A UAV of up to 272 kg lands on grass on this shoe, which must slide, wear and be easy to replace; six are needed a year, plus spares. It sits between two plates 30 mm apart whose lower edges are 12 mm above the ground, on four M6 bolts 29 mm apart and 31 mm above the ground. Counted from the front bolt, the tow hook's boss ends 20 mm ahead, the belly is 48 mm above the ground at the bolt and 70 mm at 147 mm behind (between the plates it is open as far as 59 mm behind the bolt), the aircraft's centre of gravity lies over the bolt or up to 70 mm ahead, and a hard landing brings 8 kN. The plates' lower edges start 64 mm ahead of the bolt. On the ground the aircraft also rests on a nose skid, which touches 499 mm ahead of the bolt and is 28 mm higher than the sole when the aircraft is level.

Polyethylene slides well on grass, takes knocks and wears slowly. I mill the shoe as one profile from 30 mm plate, which fills the gap between the side plates, so it needs no spacers at its sides.

The sole's flat is 77 mm long between corners that are rounded by 8 mm. Spread over the flat, 272 kg would press with 2,668/(77 x 30) = 1.2 MPa. But the centre of gravity lies at the flat's front end or ahead of it, so the aircraft leans 3 degrees forward onto its nose skid, and the shoe's front corner carries the load and wears first. The front stops 4 mm behind the hook's boss. Behind the sole the underside ramps up by 48 mm over 70 mm, so a tail-low touchdown meets a slope and not an edge.

If the bolts shared a hard landing evenly, each would press 2 kN into 6 x 30 mm of plastic, or 11 MPa, about half of its yield. But the load comes on the front corner, 45.5 mm ahead of the bolts' middle. The squares of the bolts' distances from that middle add up to 4,205 mm2, so the front bolt takes 8 x (1/4 + 45.5 x 43.5/4,205) = 5.8 kN. Straight on the plastic that would be 32 MPa, and the plastic yields at about 25 MPa. So the four holes are 12 mm wide, and a steel sleeve of 6.6 mm bore and 29.8 mm length is pushed into each, which brings the pressure down to 5,800/(12 x 29.8) = 16 MPa. The sleeves are 0.2 mm shorter than the shoe is thick, so the bolts nip the plastic before the plates bear on the steel. They are turned from 12 mm bar, and move over to the new shoe when the old one is worn. The top stays off the belly's line, by 0.4 mm in front and 6 mm at the rear. The play in the bolt holes lets the shoe rise by 0.6 mm, but the belly is open in front, and where its shell begins the gap is 3 mm, so the thin shell carries nothing. The side plates are 12 mm clear of the ground when the aircraft is level. As it leans forward, their front ends touch when the sole's front has worn by 12 - (28 - 12) x 62/435 = 9.7 mm.

The model, in CadQuery:

```python
"""Skid. A shoe between the two side plates (the cheeks). x is aft from the aircraft's nose, with the front bolt at 1238;
y is up from the thrust line, which is 360 over the ground; z = 0 is the middle of the shoe's thickness."""

import cadquery as cq

THRUST_Z = 360  # the thrust line over the skid's sole; all other heights count from it
CHEEK_GAP = 30
SKID_OUTLINE = ((1222, -314), (1294, -308), (1385, -296), (1385, -312), (1315, -THRUST_Z), (1232, -THRUST_Z), (1222, -348))
SKID_BOLTS = [(1238 + 29 * k, -329) for k in range(4)]
SKID_SLEEVE = 12  # outside of the steel sleeves round the bolts, which are 29.8 long with a bore of 6.6


skid = (
    cq.Workplane("XY")
    .workplane(offset=-CHEEK_GAP / 2)
    .polyline(SKID_OUTLINE)
    .close()
    .extrude(CHEEK_GAP)
    .edges("|Z")
    .filter(lambda corner: corner.Center().y < -340)
    .fillet(8)
    .faces(">Z")
    .workplane(origin=(0, 0, 0))
    .pushPoints(SKID_BOLTS)
    .hole(SKID_SLEEVE)
)

result = skid
```
